Four tubular legs, 18 mm in diameter, hang from the flat underside of a drone's hub and splay outward 20 degrees from the vertical. Design the joint at the top of a leg. Take as datum the point where the leg's axis meets the hub plate. Two M4 screws come down through the plate in the plane of the splay, 5 mm inboard and 8 mm outboard of that point. The tube's end stops 19 mm down the axis, and an M3 bolt crosses it 36 mm down, fore and aft. The joint passes through a 32 mm hole in a cover just below the plate. A hard landing brings 10 N m in the plane of the splay. Spray and rinse water reach it. 800 a year.

The joint is a round socket with a slanted top, so it is turned from 6061 bar, then mitred at 20 degrees and tapped on an angle plate. The slanted face lets the screws stand square to the hub plate.

The head is 28 mm across, which fits the cover's hole and gives the face a wide foot. Whichever edge it tips on, 10 N m pulls a screw with at most about 450 N. Above the tube's stop the metal is solid, which leaves room for threads 10 mm deep.

Lower down the socket narrows to 23 mm. It is 48 mm long and holds 29 mm of the leg in an 18.1 mm bore, with clearance for adhesive. The 3.1 mm cross-hole for the bolt runs fore and aft, near the neutral axis of the splay's bending.

CAD program (CadQuery, mm):

```python
"""Leg socket."""

import cadquery as cq

LEG_D = 18
LEG_SPLAY = 20
LEG_SEAT, LEG_SOCKET_L, LEG_BOLT, LEG_BOLT_HOLE = 19, 48, 36, 3.1
LEG_SCREWS, LEG_SCREW_TAP = (-5, 8), 10  # across the socket's mitred face
LEG_SOCKET_OUT = [(11, -LEG_SOCKET_L), (11.5, 0.5 - LEG_SOCKET_L), (11.5, -20), (14, -15), (14, 6)]
LEG_SOCKET_IN = [(LEG_D / 2 + 0.55, -LEG_SOCKET_L), (LEG_D / 2 + 0.05, 0.5 - LEG_SOCKET_L), (LEG_D / 2 + 0.05, -LEG_SEAT), (0, -LEG_SEAT)]


def turned(points):
    return cq.Workplane("XZ").polyline(points).close().revolve(360, (0, 0, 0), (0, 1, 0))


def tapped_hole(d, pitch, depth):
    """A blind tapped hole that runs down from the origin: thread, run-out and the drill's point."""
    core, floor = (d - pitch) / 2, depth + 2 * pitch
    return turned([(0, 0), (d / 2, 0), (d / 2, -depth), (core, -depth), (core, -floor), (0, -floor - 0.6 * core)])


def mitre(body):
    return body.rotate((0, 0, 0), (1, 0, 0), -LEG_SPLAY)


socket = turned(LEG_SOCKET_OUT + [(0, LEG_SOCKET_OUT[-1][1])] + LEG_SOCKET_IN[::-1])
socket = socket.cut(mitre(cq.Workplane("XY").rect(60, 60).extrude(30)))
for y in LEG_SCREWS:
    socket = socket.cut(mitre(tapped_hole(4, 0.7, LEG_SCREW_TAP).translate((0, y, 0))))

bolt_hole = cq.Workplane("YZ").center(0, -LEG_BOLT).circle(LEG_BOLT_HOLE / 2).extrude(LEG_D, both=True)

result = socket.cut(bolt_hole)
```
